Two doors in a submersible's plastic deck open over the crew hatch. The deck's edge round them needs a hard frame that people can tread on and the hinges can bear on.

Datum: the centre line, and the opening's aft edge (y = 0, forward positive).

- Deck: cylindrical, radius 1809 mm, axis fore and aft. Opening 1100 wide and 1060 long. The panel ends at y = −90 and 1150.
- Under the deck a steel ledge has M6 threads at x = ±135 and ±400, y = −45 and 1105; and at x = ±597, y = 370 and 690.
- Hinges on both sides at y = 60 and 1000 use M6 threads 35 and 65 mm outboard of x = 552, measured along the curve.
- The deck has 18 mm holes at all these threads, because it shrinks and must slide.
- M6 button heads are 10.5 mm across.
- Sea water, boots, sun. Two a year.

The deck's holes are 18 mm and the screw heads only 10.5 mm, so the heads would fall through. The frame is what they bear on. It clamps the deck lightly against the ledge and lets it creep in between, while frame and ledge stay fixed to each other.

Plastic would shrink with the deck, so I use 316 sheet, 4 mm thick. It is cut flat in one piece with all its holes, then rolled to the deck's 1809 mm radius and painted, with non-slip grit in the top coat wherever people tread. One piece has no corner joints to trip on.

The opening is 1106 mm wide, 3 mm clear of the deck's edge on each side, and matches its length. The frame runs out to x = 640 and to both ends of the panel, so the strip is 87 to 90 mm wide in plan. That puts the screws about the middle of it and gives the hinges' feet full support. There are twenty 6.6 mm holes: twelve for the frame's own screws and eight under the hinges.

The frame stands 4 mm above the deck, where square corners and sharp edges would cut hands and lines. So the four outer corners are rounded to 15 mm, and the upper edges, round the outside and round the opening, to 1 mm. The opening's own corners have a radius of 3 mm, which lets a 6 mm burr carry the rounded edge through them. This is done on the flat sheet, before it is rolled. The lower edges lie on the deck and are only deburred.

CAD program (CadQuery, mm):

```python
"""Coaming. Lies on the deck, round the doors.

x runs to starboard from the centre line, y forward and z up. The opening's aft edge is at y = 430 here, and the deck's crown at z = 3050.
"""

import math
import cadquery as cq

SIDES = (1, -1)  # starboard, port
CLEAR = {3: 3.4, 6: 6.6, 8: 9, 10: 11, 12: 13.5, 16: 17.5, 20: 22}  # ISO 273 clearance holes

SEAM, BELT = 2000, 60  # the side seam, and half the height of the upright belt that runs along it
HALF, CROWN = 1470, 3050  # half width and crown of the hull, the same all along the doors
DOOR_HALF = 550
DOOR_AFT = 430
DOOR_FORE = 1490
DOOR_GAP = 4
COAMING_WIDE, COAMING_THICK = 90, 4
COAMING_CORNERS = ((DOOR_HALF + COAMING_WIDE, 15), (DOOR_HALF + 3, 3))  # half width and corner radius, of the outline and of the opening
COAMING_EDGE = 1  # the upper edges are rounded, for hands and lines
HINGE_Y = (490, 1430)
HINGE_SCREWS = (-70, -35, 35, 65)
COAMING_SCREWS = [(x, y) for x in (-400, -135, 135, 400) for y in (385, 1535)] + [(s * 597, y) for s in SIDES for y in (800, 1120)]


def arcs_of(half, high):
    """Each quarter of a section is two arcs that meet at 45 degrees: the radii of the crown and of the side."""
    s = math.sqrt(0.5)
    return (s * half - (1 - s) * high) / (2 * s - 1), (s * high - (1 - s) * half) / (2 * s - 1)


CROWN_R = arcs_of(HALF, CROWN - SEAM - BELT)[0]
CROWN_AXIS = CROWN - CROWN_R


def on_deck(angle, y, lift=0):
    """A plane so far above the deck, square to its normal; the angle is from the crown to starboard, in radians."""
    s, c = math.sin(angle), math.cos(angle)
    r = CROWN_R + lift
    return cq.Plane(origin=(r * s, y, CROWN_AXIS + r * c), xDir=(0, 1, 0), normal=(s, 0, c))


def coaming_screws():
    """With those of the hinges, they pass the deck and go into the ledge."""
    screws = [(math.asin(x / CROWN_R), y) for x, y in COAMING_SCREWS]
    hinge = math.asin((DOOR_HALF + DOOR_GAP / 2) / CROWN_R)
    return screws + [(side * (hinge + run / CROWN_R), y) for side in SIDES for y in HINGE_Y for run in HINGE_SCREWS if run > 0]


def sector(half, aft, fore, more=0):
    angle = math.degrees(math.asin(half / CROWN_R))
    low, high = CROWN + -more, CROWN + COAMING_THICK + more
    return (
        cq.Workplane("YZ")
        .polyline([(aft, low), (fore, low), (fore, high), (aft, high)])
        .close()
        .revolve(2 * angle, (0, CROWN_AXIS), (1, CROWN_AXIS))
        .rotate((0, 0, CROWN_AXIS), (0, 1, CROWN_AXIS), -angle)
    )


d = CLEAR[6]

frame = sector(DOOR_HALF + COAMING_WIDE, DOOR_AFT - COAMING_WIDE, DOOR_FORE + COAMING_WIDE).cut(
    sector(DOOR_HALF + 3, DOOR_AFT, DOOR_FORE, 1)
)
for x, radius in COAMING_CORNERS:
    corners = [e for e in frame.edges().vals() if e.Length() < COAMING_THICK + 1 and abs(abs(e.Center().x) - x) < 5]
    frame = frame.newObject(corners).fillet(radius)

upper = max(frame.faces().vals(), key=lambda f: f.Area())  # the upper face is the largest
frame = frame.newObject(upper.Edges()).fillet(COAMING_EDGE)

# Holes under screw heads
for angle, y in coaming_screws():
    frame = frame.cut(
        cq.Workplane(on_deck(angle, y, COAMING_THICK + 2)).circle(d / 2).extrude(-(COAMING_THICK + 4))
    )

result = frame
```
